The camera of a classroom robot slides onto the dome from behind, by hand, and must sit without rattle. This is the lower half of its housing. Datum: centre of its underside, front +y; mm.
- Dome: flat top at z = −0.25, with a T-slot along y. Neck 11.4, head 15.2, depth 4.8, lips 1.9 thick. Behind y = −8 the head widens to 17.2; that step is the end stop. A ridge 0.5 high and 4.6 wide stands in the middle of the slot's floor at y = 2, for a catch.
- Upper half: meets this one at z = 17.5, outline 34.5 × 46. In front its edge dips to z = 11, 9 wide there and 17 at the seam. Two 2.2 × 9.5 tapping screws go up at (±12, −12).
- Circuit board: 29 wide, 1.6 thick, upright, rear face at y = 11.1, lower edge at z = 1.8.
- Ribbon: six wires, 1.4 thick and 8.9 wide, leaves at the back through the seam; a tug must not reach its plug.
- 3,000 a year.

A catch that pupils use daily should not also carry the camera, so the two jobs are split. Hooked prongs under the slot's lips hold the housing down, and a spring tongue between them clicks behind the ridge. A 16.8 mm wide heel meets the slot's step as the end stop. The rail has 0.2 mm of play at each side, and eight small crush ribs, biting 0.1 mm, take up the rattle.

The tray is moulded in ABS with 1.8 mm walls, in one piece with the rail. Grooves in its side walls narrow to 1.8 mm at their foot, and to 29.3 mm across the board's width, to let the board drop in easily and locate it without screws. The play is needed: 1.6 mm board may be 1.76 mm thick, and as the grooves open by only 0.021 mm per mm of height, a foot of 1.6 mm would stop it about 7.6 mm too high. The upper half holds the board's top edge in notches that end at 1.6 mm, and would stop such a board about 2.6 mm short. Its designer is asked to open them to 1.8 mm too, about the same middle.

Two posts seat the screw heads at z = 10, inside the housing, and receive the upper half's bosses in shallow recesses. The front wall is cut down for the dipping seam. At the back, a 10.4 mm wide notch is only 1.3 mm deep, so the closed seam pinches the 1.4 mm ribbon. That squeeze of 0.1 mm is no more than the wire's own tolerance, so alone it would let a tug reach the plug. Before the housing is closed, a 2.5 mm wide cable tie is therefore drawn tight round the ribbon, against the inside of the back wall and with its lock underneath. With a strap about 1 mm thick, tie and ribbon measure 3.4 mm there and can't pass the 1.3 mm notch. The ribbon is left slack between the tie and its plug.

CAD program (CadQuery, mm):

```python
"""Camera base."""

import math
import cadquery as cq

DRAFT, FIT_DRAFT = 1, 0.6
SLOT_NECK, SLOT_HEAD, SLOT_HEEL, SLOT_LIP, SLOT_DEPTH, SLOT_EDGE = 11.4, 15.2, 17.2, 1.9, 4.8, 0.5
SLIDE_PLAY, SIDE_PLAY = 0.25, 0.2  # between the two pieces' faces and again behind the rail; at each side
RIDGE_HIGH = 0.5
RIDGE_TOP = 0.4
RIDGE_FLANK = 50
RAIL_NECK, RAIL_HEAD, HEEL_WIDE = (wide - 2 * SIDE_PLAY for wide in (SLOT_NECK, SLOT_HEAD, SLOT_HEEL))
RAIL_CHANNEL, RAIL_BACK = 5.6, SLOT_DEPTH - SLIDE_PLAY
RAIL_TAIL, RAIL_STOP, RAIL_LEAD, RAIL_CHAMFER = 16, 10, 3.8, 0.5
RIB_CRUSH, RIB_LONG, RIB_RAMP, RIB_DEPTH = 0.1, 1.5, 0.8, 3.2
TONGUE_WIDE, TONGUE_THICK, TONGUE_ROOT, TONGUE_PRELOAD = (3.6, 2), (2.9, 1.8), 12, 0.25  # at its root and tip
TONGUE_BACK, BARB_TOP = SLOT_DEPTH - RIDGE_HIGH - 0.1, SLOT_DEPTH + TONGUE_PRELOAD
PCB = 1.6
CAMERA = (34.5, 46)
CAMERA_CORNER = 2
CAMERA_WALL = 1.8
CAMERA_SEAM = 17.5
DIP_Z, DIP_TOP, DIP_FOOT, SEAM_EDGE = 11, 17, 9, 0.6
FRONT_BEVEL = 2.2
CAMERA_RAIL_Y = 2
RIBBON_GAP = (10.4, 2.2)
RIBBON_GRIP = 1.3  # the housing's seam pinches the ribbon lightly; a cable tie against the wall inside takes a tug
CAMERA_SCREWS, CAMERA_SEAT = [(x, -12) for x in (-12, 12)], 10
CAMERA_BOARD = (29, 35)
CAMERA_BOARD_Y = 11.1
BOARD_PLAY = (0.15, 0.1)  # at each edge and each face, as a 1.6 board may be 1.76 thick


def lean(height, draft=DRAFT):
    return abs(height) * math.tan(math.radians(draft))


def oblong(wide, deep, corner, z, at=(0, 0)):
    outline = cq.Sketch().rect(wide, deep)
    if corner:
        outline = outline.vertices().fillet(corner).reset()
    return outline.moved(cq.Location((at[0], at[1], z)))


def polygon(points, z):
    return cq.Wire.makePolygon([cq.Vector(x, y, z) for x, y in points], close=True)


def loft(sections):
    return cq.Workplane(obj=cq.Solid.makeLoft(list(sections), True))


def both_sides(half):
    """An outline that is symmetric in its first coordinate."""
    return [*half, *((-u, v) for u, v in reversed(half))]


def pad(wide, deep, corner, z0, z1, at=(0, 0), draft=DRAFT):
    """A block or pocket that has its size at z0 and narrows by the draft toward z1."""
    k = lean(z1 - z0, draft)
    ends = [oblong(wide, deep, corner, z0, at), oblong(wide - 2 * k, deep - 2 * k, corner and max(corner - k, 0.2), z1, at)]
    return cq.Workplane("XY").placeSketch(*ends).loft(ruled=True)


def pegs(d, z0, z1, places, draft=DRAFT):
    """Bosses or holes of diameter d at z0, which narrow by the draft toward a higher z1."""
    cone = cq.Solid.makeCone(d / 2, d / 2 - lean(z1 - z0, draft), z1 - z0)
    return cq.Workplane("XY", origin=(0, 0, z0)).pushPoints(places).eachpoint(lambda loc: cone.moved(loc), True)


def flank(x):
    """How far the flank of the slot's ridge lies from its middle, at the depth x."""
    return RIDGE_TOP / 2 + (x - SLOT_DEPTH + RIDGE_HIGH) / math.tan(math.radians(RIDGE_FLANK))


def rail_draft(z):
    return lean(max(z + RAIL_STOP, 0), FIT_DRAFT)


def rail():
    """The male slide as it lies in a slot, on a face at x = SLIDE_PLAY: two hooked prongs on a common heel, and between them a tapered spring tongue.
    The tongue is drawn free: the slot's floor bends it 0.25, and the ridge at z = 0 another 0.5."""
    root, tip = (thick - TONGUE_BACK for thick in TONGUE_THICK)
    crest, ramp, host = flank(SLOT_DEPTH), RAIL_LEAD - RAIL_CHAMFER, SLIDE_PLAY + 0.3

    def prong(z, head=RAIL_HEAD, nose=0):
        k, under, back = rail_draft(z), SLOT_LIP + nose / 2, RAIL_BACK - nose / 2
        inner, tip, neck = RAIL_CHANNEL / 2 + k, head / 2 - k - nose, (RAIL_NECK - nose) / 2 - k
        wing = [(-under, neck), (-under, tip - 0.2), (-under - 0.2, tip), (lean(tip - inner, FIT_DRAFT) - back, tip), (-back, inner)]
        return polygon([(host, inner), (host, neck + SLOT_EDGE + host), (-SLOT_EDGE, neck), *wing], z)

    def ribs(z, sunk):
        """Across the saw teeth on a prong's back and on its wing's tip."""
        x, y, inner, high = sunk - SLOT_DEPTH - RIB_CRUSH, SLOT_HEAD / 2 + RIB_CRUSH - sunk, RAIL_CHANNEL / 2 + rail_draft(z), 0.7
        teeth = [(x, inner), (x + high, inner), (x + high, inner + high)], [(-RIB_DEPTH, y), (-RIB_DEPTH, y - high), (-RIB_DEPTH - high, y - high)]
        return [polygon(tooth, z) for tooth in teeth]

    half = loft([prong(-RAIL_STOP), prong(ramp), prong(RAIL_LEAD, nose=RAIL_CHAMFER)])
    half = half.union(loft([prong(z, HEEL_WIDE) for z in (-RAIL_TAIL, -RAIL_STOP)]))
    for z in (1.5 - RAIL_STOP, ramp - RIB_RAMP - RIB_LONG - 0.1):
        steps = ((-RIB_RAMP, 0.6), (0, 0), (RIB_LONG, 0), (RIB_LONG + RIB_RAMP, 0.6))
        for sections in zip(*(ribs(z + along, sunk) for along, sunk in steps)):
            half = half.union(loft(sections))

    heel = cq.Workplane("XY", origin=((host - TONGUE_BACK) / 2, 0, -RAIL_TAIL)).box(
        TONGUE_BACK + host, RAIL_CHANNEL, RAIL_TAIL - TONGUE_ROOT, centered=(True, True, False)
    )

    side_view = [(root + 0.5, -TONGUE_ROOT), (root, 0.8 - TONGUE_ROOT), (tip, ramp), (tip - 0.1, RAIL_LEAD), (0.2 - TONGUE_BACK, RAIL_LEAD), (-TONGUE_BACK, ramp),
                 (-BARB_TOP, crest + 0.4), (-BARB_TOP, crest), (-TONGUE_BACK, crest - flank(BARB_TOP) + flank(TONGUE_BACK)), (-TONGUE_BACK, -TONGUE_ROOT)]
    widths = [(TONGUE_WIDE[0] / 2, -TONGUE_ROOT), (TONGUE_WIDE[1] / 2, ramp), (TONGUE_WIDE[1] / 2 - lean(RAIL_LEAD - ramp), RAIL_LEAD)]
    tongue = (
        cq.Workplane("XZ").polyline(side_view).close().extrude(RAIL_CHANNEL, both=True)
        .intersect(cq.Workplane("YZ").polyline(both_sides(widths)).close().extrude(2 * SLOT_DEPTH, both=True))
    )

    k = lean(HEEL_WIDE)
    ends = [(0, -RAIL_TAIL), (HEEL_WIDE, k - RAIL_TAIL), (HEEL_WIDE, RAIL_LEAD - k), (0, RAIL_LEAD), (-HEEL_WIDE, RAIL_LEAD - k), (-HEEL_WIDE, k - RAIL_TAIL)]
    return (
        half.union(half.mirror("XZ"))
        .union(heel)
        .union(tongue)
        .intersect(cq.Workplane("YZ").polyline(ends).close().extrude(2 * SLOT_DEPTH, both=True))
    )


CAMERA_RAIL = cq.Location(cq.Plane(origin=(0, CAMERA_RAIL_Y, -SLIDE_PLAY), xDir=(0, 0, 1), normal=(0, 1, 0)))


def dip(play=0):
    """Where the camera's seam dips under the lens."""
    return both_sides([(DIP_FOOT / 2 + play, DIP_Z - play), (DIP_TOP / 2 + play, CAMERA_SEAM)])


def camera_plan(inset, z):
    """Round behind, and bevelled at the front."""
    return (
        cq.Sketch()
        .rect(*(side - 2 * inset for side in CAMERA))
        .vertices(">Y").chamfer(FRONT_BEVEL - 0.6 * inset)
        .reset()
        .vertices("<Y").fillet(CAMERA_CORNER - inset)
        .reset()
        .moved(cq.Location((0, 0, z)))
    )


inside, post = [side - 2 * CAMERA_WALL for side in CAMERA], CAMERA_SEAT + 3
k = lean(CAMERA_SEAM - 1.5)
steps = ((SEAM_EDGE, CAMERA_SEAM), (0, CAMERA_SEAM - SEAM_EDGE), (k, 1), (k + 1, 0))
base = cq.Workplane("XY").placeSketch(*(camera_plan(inset, z) for inset, z in steps)).loft(ruled=True)

cavity = pad(*inside, 1.6, CAMERA_SEAM, CAMERA_WALL)
# Screw posts, and grooves that narrow to the board's thickness and width, with play, at their foot
for side in (-1, 1):
    for y in (CAMERA_BOARD_Y - BOARD_PLAY[1] - 0.7, CAMERA_BOARD_Y + PCB + BOARD_PLAY[1] + 0.7):
        cavity = cavity.cut(pad(5, 1.4, 0, CAMERA_WALL, post - 2, (side * inside[0] / 2, y), FIT_DRAFT))
    cavity = cavity.cut(pad(2, PCB + 1, 0, CAMERA_WALL, post - 2, (side * (CAMERA_BOARD[0] / 2 + BOARD_PLAY[0] + 1), CAMERA_BOARD_Y + PCB / 2), FIT_DRAFT))
cavity = cavity.cut(pegs(7.8, CAMERA_WALL, post, CAMERA_SCREWS, FIT_DRAFT))

base = (
    base.cut(cavity)
    .cut(pegs(4.8, 0, CAMERA_SEAT, CAMERA_SCREWS, FIT_DRAFT))
    .cut(cq.Workplane("XY", origin=(0, 0, post - 1)).pushPoints(CAMERA_SCREWS).circle(5.3 / 2).extrude(1))
    .cut(cq.Workplane("XY", origin=(0, 0, CAMERA_SEAT)).pushPoints(CAMERA_SCREWS).circle(2.4 / 2).extrude(post - CAMERA_SEAT))
    .cut(cq.Workplane("XZ", origin=(0, inside[1] / 2 - 1, 0)).polyline(dip(SEAM_EDGE)).close().extrude(-2 * CAMERA_WALL))
    .cut(
        cq.Workplane("XY", origin=(0, -inside[1] / 2, CAMERA_SEAM - RIBBON_GRIP))
        .box(RIBBON_GAP[0], 3 * CAMERA_WALL, RIBBON_GRIP, centered=(True, True, False))
    )
    .union(cq.Workplane(obj=rail().val().moved(CAMERA_RAIL)))
)

result = base
```
